When a mine breaker opens under fault, the last contact to part is a tungsten-copper tip. This block carries the fixed one, and there is one block in each of three poles.

It stands on a copper terminal 40 mm wide. From the terminal's front edge and top face:
- The tip is 16 wide, 10 high and 3 mm thick. It faces forward from the plane of the terminal's front, centred 10 mm up.
- A steel arc runner, 32 mm wide with a 2 mm foot, must begin right at the tip's upper edge and level with the front. Its upright leg starts 20 mm back.
- Two M5 screws clamp the runner down to the terminal. They are 18 mm apart, 9 mm back.

Arc splitter legs leave 46 mm of width, and an insulating wall stands 24 mm back. The block carries the whole 15 kA fault, 30 kA peak, until the arc is out, since the runner's current also passes down through it. The moving contact presses with about 40 N. We need 900 a year.

Current sets the material and the runner sets the shape. The block is plain copper, 32 wide, 20 deep and 15 mm high, sawn from 20 x 15 bar and drilled.

The tip reaches from 5 to 15 mm above the terminal, so a 15 mm block backs all of it and ends level with its upper edge. The runner's foot lies directly on top, and the arc has no copper step to cross. The width matches the runner and leaves 7 mm to the splitter legs on each side.

The two 5.5 mm holes let the runner's own screws clamp the block too, so it needs no fastening of its own. Less those holes, the section down to the terminal is 32 × 20 - 48 = 592 mm². That is 25 A/mm² at 15 kA, which copper stands easily for the short life of an arc.

Silver plating keeps the pressed joint with the terminal from oxidising. The tip is brazed on.

The part in OpenSCAD (millimetres):

```openscad
// Arcing block. Stands on the upper terminal, about its screws, and carries the fixed arcing tip.

$fn = 96;

terminal_y = [264, 353];
terminal_screw_y = 273;
arcing_block = [32, 20, 15];
eps = 0.01;

terminal_screws = [for (s = [-1, 1]) [s * 9, terminal_screw_y]];

w = arcing_block[0];
deep = arcing_block[1];
h = arcing_block[2];
front = terminal_y[0] - terminal_screw_y;

module holes(points, d, start, end) {
    for (p = points)
        translate([p[0], p[1], start - eps])
            cylinder(d = d, h = end - start + 2 * eps);
}

module seat() {
    difference() {
        translate([-w / 2, front, 0])
            cube([w, deep, h]);
        holes([for (p = terminal_screws) [p[0], 0]], 5.5, 0, h);
    }
}

seat();
```
